- Purpose: hold the ball screw nut of a robot's lift on top of a cast tower, with the belt drive just below.
- Datum: the tower's top face, z = 0, on the shaft's axis; the motor lies toward −x.
- Tower: bore 91 mm across and 2 mm deep; M4 threads on a 99 mm circle at 0°, ±45°, ±90° and 180°. Its wall is open right to the top from 105° to 165° on both sides.
- Nut: fixed flange 72 mm across with six M4 holes on 64 mm; its underside belongs at z = 6. Below it a 39.5 mm barrel turns, with a pulley 50.8 mm across whose top lies at z = 0.
- Belt: its two runs pass through the tower's openings at y = ±22, with their upper edge at z = −2.2, and can ride up 0.5 mm.
- A rubber ring, 75 to 89 mm across, rests on top and passes on end-stop blows of 27 J, taken in about 5 mm.
- Normal thrust: up to 580 N, up or down.

A ring turned from 6061-T6 bar joins the two circles. It is 108 mm across and 8 mm thick.

The nut's flange drops 2 mm into a 72 mm recess, which locates it and leaves 6 mm of metal below for the M4 threads, one and a half diameters. The 56 mm bore lets the turning barrel through and stays 2.6 mm clear of the pulley all round. Between the recess and the outer screw heads stays a flat band for the rubber ring.

Underneath, a spigot 1.5 mm deep centres the carrier in the tower. It would reach to within 0.2 mm of a belt that rides up, so two gaps, each 12 mm wide, are milled through it at y = ±22. Inside the spigot nothing reaches below z = 0.

A blow of 27 J in 5 mm averages 5.4 kN; as rubber pushes back harder the more it is squeezed, the peak is at least twice that, about 11 kN. It presses the carrier down on the tower, so the six outer screws do not have to carry it. The surface stays bare; inside the robot's arm 6061 needs no coating.

CAD program (FreeCAD, mm):

```python
"""Nut carrier."""

import math

import FreeCAD as App
import Part
from FreeCAD import Vector

CLEAR = {3: 3.4, 4: 4.5, 5: 5.5, 6: 6.6, 10: 11}
FIT = 0.04  # comes off every spigot
LEAD_IN = 0.5


def ring_of(circle, count, start=0):
    """Points on a bolt circle."""
    return [(circle / 2 * math.cos(a), circle / 2 * math.sin(a)) for a in (math.radians(start + k * 360 / count) for k in range(count))]


class TOWER:
    top = 322
    screws = [*ring_of(99, 8)[:3], (-49.5, 0), *ring_of(99, 8)[6:]]


class NUT:
    seat = 56
    flange = 72
    circle = 64


class SCREW_NUT:
    z = 317
    neck = 11


SCREW_SEAT = SCREW_NUT.z + SCREW_NUT.neck


class CARRIER:
    od = 108
    thick = 8
    spigot = 91
    spigot_length = 1.5
    relief = 81
    belt_way = (22, 12)  # its spigot is a ring, with two gaps for the belt: y, width


def rounds(points, d, z0, z1):
    """Cylinders between two heights."""
    return [Part.makeCylinder(d / 2, abs(z1 - z0), Vector(x, y, min(z0, z1))) for x, y in points]


def half_section(*points):
    """Face to revolve about z, from (diameter, z) corners."""
    corners = [Vector(d / 2, 0, z) for d, z in points]
    return Part.Face(Part.makePolygon(corners + corners[:1]))


def carrier_section():
    """Outside and bore of the nut carrier from the top down; z = 0 lies on the tower."""
    c, floor = CARRIER, SCREW_SEAT - TOWER.top
    outside = [(c.od - 1, c.thick), (c.od, c.thick - LEAD_IN), (c.od, 0), (c.spigot - FIT, 0), (c.spigot - FIT, 0.4 - c.spigot_length), (c.spigot - FIT - 0.8, -c.spigot_length)]
    bore = [(NUT.flange + 1, c.thick), (NUT.flange, c.thick - LEAD_IN), (NUT.flange, floor), (NUT.seat, floor), (NUT.seat, 0), (c.relief, 0), (c.relief, -c.spigot_length)]
    return outside, bore


outside, bore = carrier_section()
section = half_section(*outside, *bore[::-1])
section.rotate(Vector(0, 0, 0), Vector(0, 0, 1), 150)  # the seam falls in a belt gap, so it splits no spigot face
carrier = section.revolve(Vector(0, 0, 0), Vector(0, 0, 1), 360)

belt_y, belt_width = CARRIER.belt_way
gaps = [
    Part.makeBox(CARRIER.od / 2, belt_width, CARRIER.spigot_length, Vector(-CARRIER.od / 2, y - belt_width / 2, -CARRIER.spigot_length))
    for y in (belt_y, -belt_y)
]
carrier = carrier.cut(gaps).removeSplitter()
carrier = carrier.cut(rounds(TOWER.screws, CLEAR[4], 0, CARRIER.thick))
carrier = carrier.cut(rounds(ring_of(NUT.circle, 6), 4, -CARRIER.spigot_length, CARRIER.thick))

result = carrier
Part.show(result)
```
